Two of a quadcopter's four rotors turn anticlockwise seen from above. This is their propeller.
- Diameter: 88.9 mm. The next disc's axis is 95 mm away.
- Motor: a flat seat 8 mm across, with a stud 1.5 mm in diameter and 5 mm long on the axis. Two M2 x 8 screws come from above, 5 mm apart across the axis, and may enter the motor by no more than 2.4 mm.
- Duty: about 5 N of thrust at 36,000 rpm, with no more than 0.037 N m to turn it. The craft should reach 25 m/s.
- It strikes grass and branches, and pilots change it often, so it must be cheap.
- 4,000 a year.

A part that is broken often should come out of a mould nearly finished, in a tough plastic: polycarbonate.

I use three blades at 63.5 mm pitch. At 600 turns a second that is 38 m/s before slip, against the 25 m/s asked. Near the root the true pitch would make the blade taller than the hub, so I limit the drop from edge to edge to 5 mm.

The blades thin from 1.4 mm near the hub to 0.7 mm at the tip, with a trailing edge of 0.4 mm that the mould can fill. Beyond 8 mm radius a blade weighs about 0.35 g, centred near 22 mm. At full speed it pulls with 110 N, or about 9 MPa at its root.

The hub is 9.6 mm across and 6 mm high, so the screws enter the motor by 2 mm. The stud's 1.55 mm bore is drilled after moulding, and a countersink below clears the sprue's root. Between and above the blades the hub widens downward by 1.5°, for the upper half of the mould. Under the blades the lower half must draw downward, and the same taper would make an undercut of up to 0.14 mm. So the hub's side under each blade tapers the other way: 4.4 mm in radius at the seat, which still covers the motor's 4 mm, and widening upward by 1.5°.

Thrust and torque need a bench run.

The model, in build123d:

```python
"""Propeller CCW."""

import functools
import math
from build123d import *

M2_CLEAR = 2.2
PROP_SCREWS, PROP_SCREW_ANGLE = 5, -30  # standard T mount: 1.5 shaft and two M2 screws
BLADES, PROP_D, PROP_PITCH, HUB_D, HUB_H, HUB_DRAFT, STUD_BORE = 3, 88.9, 63.5, 9.6, 6, 1.5, 1.55
STUD_MOUTH = 2  # the countersink under the hub, which also takes the sprue's root away
HUB_FOOT_R = 4.4  # at the seat, under the blades: there the lower half of the mould forms the hub's side, which widens upward
HUB_RELIEF = [(-3.7, 0), (3.6, 0), (3.5, 0.2), (-3.3, 5.75)]  # y and z of what that half reaches: a little past both edges of the blade, with the top inside the blade
BLADE_PLAN = [  # radius, y of the leading and of the trailing edge, z midway between them, thickness
    (2.5, -2.7, 2.9, 3, 1.6), (8, -4.5, 4.4, 3.1, 1.4), (13, -5.1, 4.6, 3.3, 1.3), (19, -5.1, 4.3, 3.3, 1.2),
    (27, -4.5, 3.4, 3.1, 1.05), (36, -3.7, 2.7, 2.8, 0.9), (41.5, -2.7, 2.4, 2.8, 0.85), (PROP_D / 2, -0.3, 2.3, 2.6, 0.7)]
BLADE_DROP = 5  # from edge to edge, at most: the hub's height flattens the pitch near the root
AEROFOIL = [(0.08, 0.7), (0.3, 1), (0.6, 1), (0.85, 0.8)]  # share of the chord, and of the thickness beyond the edges'
BLADE_NOSE, BLADE_TAIL, CAMBER = 0.25, 0.4, 0.04  # the mould parts on the narrow land of the round nose and on the trailing edge
UP = (Align.CENTER, Align.CENTER, Align.MIN)


def polar(radius, angle):
    return Vector(radius * math.cos(math.radians(angle)), radius * math.sin(math.radians(angle)))


PROP_HOLES = [polar(side * PROP_SCREWS / 2, PROP_SCREW_ANGLE) for side in (1, -1)]


def blade_section(radius, lead_y, trail_y, z, thickness):
    """Sets a section at the propeller's pitch: radius, y and z of the leading edge, y and z of the trailing edge, thickness."""
    drop = min(BLADE_DROP, (trail_y - lead_y) * PROP_PITCH / (2 * math.pi * radius))
    return radius, lead_y, z + drop / 2, trail_y, z - drop / 2, thickness


BLADE = [blade_section(*row) for row in BLADE_PLAN]


def camber_point(row, share):
    """The y and z of a blade's mean line, from 0 at the leading edge to 1 at the trailing edge."""
    _, lead_y, lead_z, trail_y, trail_z, _ = row
    return lead_y + share * (trail_y - lead_y), lead_z + share * (trail_z - lead_z) + 4 * share * (1 - share) * CAMBER * (trail_y - lead_y)


def blade_skin(row, side):
    """The points of a section's upper (1) or lower (-1) face, from the nose to the trailing edge."""
    chord = Vector(row[3] - row[1], row[4] - row[2])
    edges = lambda share: BLADE_NOSE + share * (BLADE_TAIL - BLADE_NOSE)
    return [Vector(*camber_point(row, share)) + (0, side * (edges(share) + full * (row[5] - edges(share))) / 2 * chord.length / chord.X) for share, full in [(0, 0), *AEROFOIL, (1, 0)]]


@functools.cache
def propeller_moulding():
    """Hub and blades as they leave the mould, before the shaft's bore is drilled."""
    with BuildPart() as blade:
        for row in BLADE:
            upper, lower = blade_skin(row, 1), blade_skin(row, -1)
            with BuildSketch(Plane.YZ.offset(row[0])):
                with BuildLine():
                    for skin in (upper, lower):
                        add(Edge.make_spline(skin, parameters=[math.sqrt(share) for share in (0, *dict(AEROFOIL), 1)]))
                    Line(upper[0], lower[0])
                    Line(upper[-1], lower[-1])
                make_face()
        loft()
    with BuildPart() as relief:
        with BuildSketch(Plane.YZ):
            Polygon(*HUB_RELIEF, align=None)
        extrude(amount=HUB_D)
        Cone(HUB_FOOT_R, HUB_FOOT_R + HUB_H * math.tan(math.radians(HUB_DRAFT)), HUB_H, rotation=(0, 0, 180), align=UP, mode=Mode.SUBTRACT)
    with BuildPart() as propeller:
        Cone(HUB_D / 2, HUB_D / 2 - HUB_H * math.tan(math.radians(HUB_DRAFT)), HUB_H, rotation=(0, 0, 60), align=UP)
        with PolarLocations(0, BLADES):
            add(relief.part, mode=Mode.SUBTRACT)
            add(blade.part)
        with Locations(*PROP_HOLES):
            Hole(M2_CLEAR / 2)
    return propeller.part


@functools.cache
def make_propeller_cw():
    with BuildPart() as propeller:
        add(propeller_moulding())
        with Locations(Plane.XY.reverse()):
            CounterSinkHole(STUD_BORE / 2, STUD_MOUTH / 2, counter_sink_angle=90)
    return propeller.part


result = mirror(make_propeller_cw(), Plane.XZ)
```
